A worm shaft stands upright in a housing, on two ball bearings of 15 × 28 × 7. Their outer rings must be held at the right heights and pass the worm's thrust to the housing's end plate.

Heights are measured from the lower bearing's underside:

- Housing bore: 28 mm, from 0 to 50.5.
- Lower bearing 0 to 7, upper bearing 19 to 26.
- End plate at 50.5, with a shim of about 0.5 mm under it.
- Bearing outer rings: their flat faces begin at 23.8 mm diameter.
- A circlip of 21.5 mm swept diameter and a 20 mm coupling turn above the upper bearing.
- Thrust: up to 532 N.

The gaps have to be filled in 300 drives a year.

There are two gaps: 12 mm between the bearings, and 24.5 mm above them, of which the shim takes 0.5. One ring 12 mm long fills the first, and two fill the second. So a single part, 900 a year, does both jobs.

It is turned from 6061-T6 bar and parted off. The outside is 27.9 mm, which slides into the 28 mm bore. The inside is 24.5 mm: it touches only the outer rings and clears the circlip by 1.5 mm all round.

Between its chamfers each end face has 90 mm², so 532 N presses it with 5.9 MPa, and aluminium is ample. All edges have 0.3 mm chamfers, which keep burrs off the bearing faces. The shim takes up the length tolerance of the stack.

CAD program (CadQuery, mm):

```python
"""Bearing spacer. z = 0 is the ring's own lower face; in the housing the three rings start at heights 7, 26 and 38."""

import cadquery as cq

WORM_BEARING_D = 28
WORM_SPACER = 12

spacer = (
    cq.Workplane("XY")
    .circle((WORM_BEARING_D - 0.1) / 2)
    .circle(24.5 / 2)
    .extrude(WORM_SPACER)
    .edges("%CIRCLE")
    .chamfer(0.3)
)

result = spacer
```
